A floating screwdriver unit hangs from a fork behind it, and its lowest part must hold the spindle's bearings and join the unit to that fork. From the spindle's axis and the flange that closes the part from above, the two bearings (15 x 24 x 5) lie between 8 and 18 down, and four M3 screws on a 48 mm square go up into a 58 mm square case. The fork's front face is 38 back, with two legs from 13 to 25 on each side and M4 screws at ±20, 5 and 15 down. A nozzle bracket 24 wide slides up and down between the legs from 30 back, and a 20 mm chuck turns from 25 down. Bit thrust is 40 N and torque 2.9 N m; 200 units are built a year.

Bearing seat and fork faces must be square to each other, so they belong in one solid piece. I mill it from aluminium plate, square and tap the lugs in a third set-up, and anodise it black.

The body is 58 mm square like the case, and 22 mm high, which leaves 3 mm to the chuck. Its back ends 29 mm from the axis, 1 mm before the nozzle bracket. Only two lugs, 12 mm wide, go on to the fork, so the bracket slides freely between them.

The 24 mm seat is open from above and ends on a 4 mm floor with a 21 mm hole. Upward thrust goes into the flange; the floor carries the spindle's weight and the light pull of a bit change. At the lugs, 40 x 38 / 10 = 152 N falls on a pair of M4 screws, and the torque adds 2,900 / 40 = 73 N on each side.

The model, in CadQuery:

```python
"""Driver foot. Holds the spindle's bearings; two lugs reach back to the fork. The origin is on the spindle's axis, 8 above the face that meets the flange; y points back to the fork."""

import cadquery as cq


def pair(apart, middle=0):
    return (middle - apart / 2, middle + apart / 2)


def grid(firsts, seconds):
    return [(a, b) for a in firsts for b in seconds]


PITCH = {3: 0.5, 4: 0.7, 5: 0.8, 6: 1.0, 8: 1.25}
CLEARANCE = {3: 3.4, 4: 4.5, 5: 5.5, 6: 6.6, 8: 9}
COUNTERBORE = {3: 6, 4: 8, 5: 10, 6: 11}
LEAD_IN = 0.5
SEAT_T = 8
GUIDE_H = 28
GUIDE_9 = dict(rail=(9, 6.5), pitch=20, screw=3, seat=3, block=(40, 20, 2, 10), holes=grid(pair(16), pair(15)), tap=(3, 3))  # MGN9H
HOUSING_BACK = 104
Z_SEAT = HOUSING_BACK - SEAT_T
SLIDE_T, SLIDE_BACK = 10, Z_SEAT - GUIDE_H
SLIDE_FRONT = SLIDE_BACK - SLIDE_T
FLOAT_FACE = SLIDE_FRONT - GUIDE_9["block"][3]
FORK_W = 50
FORK_T = 10
FORK_GAP = 26
FORK_FRONT = FLOAT_FACE - FORK_T
FORK_SCREWS = grid(pair(40), (-23, -13))
DRIVER_SIDE = 58
DRIVER_R = 3
DRIVER_FOOT = (-30, -8)
CASE_PORTS = grid(pair(48), pair(48))
SPINDLE_BEARING, SPINDLE_BEARING_Z, SPINDLE_PASS = (15, 24, 5), -26, 21  # 6802

FOOT_SUNK = 4

under, top = DRIVER_FOOT

lugs = (
    cq.Workplane("XY", origin=(0, 0, under))
    .pushPoints([(x, FORK_FRONT / 2) for x in pair((FORK_W + FORK_GAP) / 2)])
    .rect((FORK_W - FORK_GAP) / 2, FORK_FRONT)
    .extrude(top - under)
)

foot = (
    cq.Workplane("XY", origin=(0, 0, under))
    .rect(DRIVER_SIDE, DRIVER_SIDE)
    .extrude(top - under)
    .edges("|Z and <Y")
    .fillet(DRIVER_R)
    .union(lugs)
)

# Spindle bearing, with a lead-in
foot = (
    foot.faces(">Z")
    .workplane(origin=(0, 0, 0))
    .cboreHole(SPINDLE_PASS, SPINDLE_BEARING[1], top - SPINDLE_BEARING_Z)
    .faces(">Z")
    .edges(cq.selectors.RadiusNthSelector(-1))
    .chamfer(LEAD_IN)
)

# Case screws, sunk from below
foot = (
    foot.faces("<Z")
    .workplane(origin=(0, 0, 0))
    .pushPoints(CASE_PORTS)
    .cboreHole(CLEARANCE[3], COUNTERBORE[3], FOOT_SUNK)
)

# Fork threads at their major diameter; the core holes are drilled on by 2.5 pitches
foot = (
    foot.faces(">Y")
    .workplane(origin=(0, 0, 0))
    .pushPoints(FORK_SCREWS)
    .hole(4, 8)
    .pushPoints(FORK_SCREWS)
    .hole(4 - PITCH[4], 8 + 2.5 * PITCH[4])
)

result = foot
```
